This is the free end of a stove's door handle, a cone of open wire coil that widens towards the end.

1. It holds the coil on an M8 stud, which reaches 5.4 mm beyond the coil's last turn.
2. That turn has a bore of 27.5 mm and is wound from 3.5 mm wire.
3. It keeps the coil centred and must not work loose with daily use and heating.
4. The palm may rest on it, so it must be smooth, with no screw end or slot in view.
5. It should keep its looks beside a hot door without paint.
6. 2,500 a year.

With only 5.4 mm of stud beyond the coil, a flat cap would have little thread. I therefore let a nose reach 5 mm back into the coil and tap through it, which gives 10.4 mm of engagement. The nose is 27 across, 0.25 a side less than the bore, so it also centres the coil.

The head's flat underside is 31 across, the middle line of the last turn's wire, and so bears on its crown. The head is 15 high with a 14 mm radius round the top, almost a full dome for the palm. Left square, its lower rim would be a sharp edge for the fingers, so it is rounded to 0.3 mm. The rounding takes 0.3 a side from the flat, so the head is 31.6 across; at 31 the flat would stop short of the wire's crown. The M8 hole is blind: its full bore stops 3 mm under the crown, and the drill's point, 2 mm long, leaves 1 mm of metal there; the model still lacks this point.

It is turned from stainless 303 bar in two set-ups and polished. High-temperature thread lock keeps it from working loose.

The model, in FreeCAD:

```python
"""Handle cap."""

import FreeCAD as App
import Part
from FreeCAD import Vector

NOSE = 5
WIRE_D = 3.5
COIL_R = (9.5, 15.5)
CAP_D = 31.6  # leaves the underside flat to 31, the middle of the wire
CAP_H = 15
CAP_DOME = 14
CAP_RIM = 0.3  # radius round the head's lower rim, for the fingers
EDGE = 0.6
PITCH = {5: 0.8, 6: 1, 8: 1.25, 12: 1.75}
CAP_NOSE_D = 2 * COIL_R[1] - WIRE_D - 0.5


def tapped(size, depth):
    """A metric coarse thread so deep, drilled a pitch and a half deeper."""
    drill_d = round(size - PITCH[size] + 0.01, 1)
    drill_depth = round(depth + 1.6 * PITCH[size], 1)
    thread = Part.makeCylinder(size / 2, depth)
    return thread.fuse(Part.makeCylinder(drill_d / 2, drill_depth)).removeSplitter()


def edges_at(shape, z):
    """The edges that lie flat at height z."""
    return [
        e
        for e in shape.Edges
        if abs(e.BoundBox.ZMin - z) < 0.01 and abs(e.BoundBox.ZMax - z) < 0.01
    ]


head = Part.makeCylinder(CAP_D / 2, CAP_H)
head = head.makeFillet(CAP_DOME, edges_at(head, CAP_H))
head = head.makeFillet(CAP_RIM, edges_at(head, 0))

nose = Part.makeCylinder(CAP_NOSE_D / 2, NOSE, Vector(0, 0, -NOSE))
nose = nose.makeChamfer(EDGE, edges_at(nose, -NOSE))

cap = head.fuse(nose).cut(tapped(8, 15).translated(Vector(0, 0, -NOSE)))

result = cap.removeSplitter()
Part.show(result)
```
